- A spray gun is bolted to this part, which ends a painting robot's wrist and turns with the last axis.
- Distances along that axis are from the point where it meets the axis before it.
- Tool side: holes and pilot of ISO 9409-1-50-4-M6, face no further than 70 mm out.
- Bearing: 35 mm bore, 33 to 43 mm. Its fixed retaining ring ends at 49 mm and has four M4 countersunk screws on Ø88, which must be reached with this part in place.
- A shaft seal runs on Ø40 from 43.5 to 48.5 mm.
- A bevel gear of 29.98 bore, pressed on and with a 5 x 3 x 10 key at 20 mm, drives it. A shim and a spacer between bevel and bearing clamp the bearing's inner ring.
- A Ø20 hose liner passes through; a 28 x 4 seal closes round it.
- Peak: 60 N·m twist, 100 N·m bending.
- Paint and solvent outside, grease inside. 100 a year.

Shaft, seal track and tool face in one piece leave no joint for grease or paint. It is turned from 420 stainless, which resists the booth and can be hardened where the seal runs.

The steps rise toward the tool: 30.016 for the bevel, 35.01 for the bearing, 40 for the seal, then a Ø105 flange from 50 to 62 mm. The flange runs 1 mm clear of the fixed ring. Four Ø9.5 holes on Ø88 let a driver through to the ring's screws.

A 24 mm bore passes the liner. Its seal sits at the bottom of the Ø31.5 tool recess, so it can be changed from the front.

The thinnest wall, 1.2 mm under the key seat, sees 60,000 / (2 x 572 x 1.2) = 44 MPa from the twist. Bending of 100 N·m gives 18 MPa in the neck and 30 MPa in the thinner bearing journal beside it.

The key alone could not carry the twist: 60 N·m is 4,000 N at its radius, or 667 MPa on the 5 x 1.2 mm of flank that stands in the bevel. The press of 0.036 mm carries most of it. At about 31 MPa over 12 mm, and a friction of 0.08, it grips 0.08 x 31 x π x 30² / 2 x 12 = 42,000 N·mm. That leaves the key 18 N·m, which is 1,200 N and 200 MPa. The press also squeezes the wall under the key seat, by up to 31 x 15 / 1.2 = 390 MPa, so the bar is bought quenched and tempered, with a yield of at least 500 MPa.

The neck is hardened by induction and plunge-ground, because feed marks would pump grease past the lip.

The model, in build123d:

```python
"""Tool flange. Its neck is the hardened and ground track of the J6 seal."""

import math
from collections import namedtuple
from build123d import *

Key = namedtuple("Key", "width height length depth")
TUBE_KEY = Key(5, 3, 10, 1.8)
NIP = 0.3  # the bearing stands so far past the inner end of its journal, so that the spacer clamps its inner ring
CORNERS = (45, 135, 225, 315)
BEARINGS = {"6805": (25, 37, 7), "6906": (30, 47, 9), "7906": (30, 47, 9), "6908": (40, 62, 12), "6910": (50, 72, 12), "SX011814": (70, 90, 10), "6820": (100, 125, 13), "CRBH3510": (35, 60, 10), "32006": (30, 55, 17)}
JOURNAL_PRESS, SEAT_PRESS, SEAT_PLAY = 0.016, 0.02, 0.01  # m5, N7, H6
FLOATING = ("7906", "6906", "6908", "6910")  # of the wrist's idler and the nested tubes: pressed on the journal only
CROSSED, CROSSED_PRESS = ("SX011814", "CRBH3510"), 0.01  # the preloaded crossed rollers of J5 and J6, and their lighter fits: k5, K7
FITS = {name: (round(bore + JOURNAL_PRESS, 3), round(d + SEAT_PLAY if name in FLOATING else d - SEAT_PRESS, 2), width) for name, (bore, d, width) in BEARINGS.items()}  # their journals and seats
FITS |= {name: (round(bore + CROSSED_PRESS, 2), round(d - CROSSED_PRESS, 2), width) for name, (bore, d, width) in BEARINGS.items() if name in CROSSED}
Train = namedtuple("Train", "d bearing wheel recess tube shoulders front_key motor")  # journal and its bearing; wheel from, to; the bearing in its back; tube from, to
TOOL_TRAIN = Train(30, "6906", (131, 144.5), None, (131, 687), (155, 664), 680, 0)
J6_SEAL = (40, 55, 5)
TOOL_RING_R = 44
BEVEL_KEY_Z = 20
HAND_END, FLANGE_D, FLANGE_Z = 43, 105, (50, 62)
ISO_R, ISO_PILOT = 25, 31.5  # tool flange to ISO 9409-1-50-4-M6
LINER_SEAL = (28, 4)
LINER_SEAL_Z = FLANGE_Z[1] - 6 - LINER_SEAL[1]
HOSE_WAY = 24


def polar(r, angle):
    return r * math.cos(math.radians(angle)), r * math.sin(math.radians(angle))


def circle_of(r, angles, x=0, y=0):
    return [(x + u, y + v) for u, v in (polar(r, a) for a in angles)]


def evenly(count, start=0):
    return [start + 360 * k / count for k in range(count)]


def radial(angle, z=0, r=0):
    """A plane whose normal points away from the z axis; its y is up."""
    return Plane((*polar(r, angle), z), x_dir=polar(1, angle + 90), z_dir=polar(1, angle))


def disc(d, z0, z1, at=((0, 0),), plane=Plane.XY, mode=Mode.ADD):
    with Locations(*[plane.location * Pos(x, y, (z0 + z1) / 2) for x, y in at]):
        Cylinder(d / 2, abs(z1 - z0), mode=mode)


def drill(d, z0, z1, at=((0, 0),), plane=Plane.XY):
    disc(d, z0, z1, at, plane, Mode.SUBTRACT)


def polygon(points, plane=Plane.XY, radii=None):
    """A sketch; radii rounds the corners that it numbers."""
    left = sum(a[0] * b[1] - a[1] * b[0] for a, b in zip(points, [*points[1:], points[0]])) > 0
    with BuildSketch(plane) as sketch:
        Polygon(*(points if left else points[::-1]), align=None)
        for k, r in (radii or {}).items():
            fillet(sketch.vertices().sort_by_distance((*points[k], 0))[0], r)
    return sketch.sketch


def section(*corners, lead=0.5):
    """The half section of a turned piece from corners (diameter, z). Square outer corners get a lead-in chamfer."""
    points, outline = [Vector(d / 2, z) for d, z in corners], []
    sense = sum(a.cross(b).Z for a, b in zip(points, points[1:] + points[:1]))
    for a, b, c in zip(points[-1:] + points[:-1], points, points[1:] + points[:1]):
        u, v = (b - a).normalized(), (c - b).normalized()
        square = lead and b.X > 0 and abs(u.dot(v)) < 0.01 and u.cross(v).Z * sense > 0 and min((b - a).length, (c - b).length) > 2.5 * lead
        outline += [b - u * lead, b + v * lead] if square else [b]
    return polygon([(p.X, p.Y) for p in outline], Plane.XZ)


def key_slot(key, plane):
    with BuildSketch(plane) as sketch:
        SlotOverall(key.length, key.width, rotation=90)
    return sketch.sketch


def key_seat(shaft, key, z):
    """The floor of a key's seat, on the +x side of a shaft."""
    return radial(0, z, shaft / 2 - key.depth)


TOOL_RING_HOLES = circle_of(TOOL_RING_R, evenly(4))
ISO_HOLES = circle_of(ISO_R, CORNERS)

(z0, z1), d, (journal, _, width), neck = FLANGE_Z, TOOL_TRAIN.d, FITS["CRBH3510"], J6_SEAL[0]
step = HAND_END - width + NIP
with BuildPart() as part:
    revolve(section((HOSE_WAY, 13), (d + JOURNAL_PRESS, 13), (d + JOURNAL_PRESS, step), (journal, step), (journal, HAND_END), (neck, HAND_END), (neck, z0), (FLANGE_D, z0), (FLANGE_D, z1),
                    (ISO_PILOT, z1), (ISO_PILOT, z1 - 6), (LINER_SEAL[0], z1 - 6), (LINER_SEAL[0], LINER_SEAL_Z), (HOSE_WAY, LINER_SEAL_Z)))
    extrude(key_slot(TUBE_KEY, key_seat(d, TUBE_KEY, BEVEL_KEY_Z)), TUBE_KEY.height, mode=Mode.SUBTRACT)
    drill(6, z0, z1, ISO_HOLES + [(ISO_R, 0)])
    drill(9.5, z0, z1, TOOL_RING_HOLES)  # the driver reaches the retaining ring through these

result = part.part
```
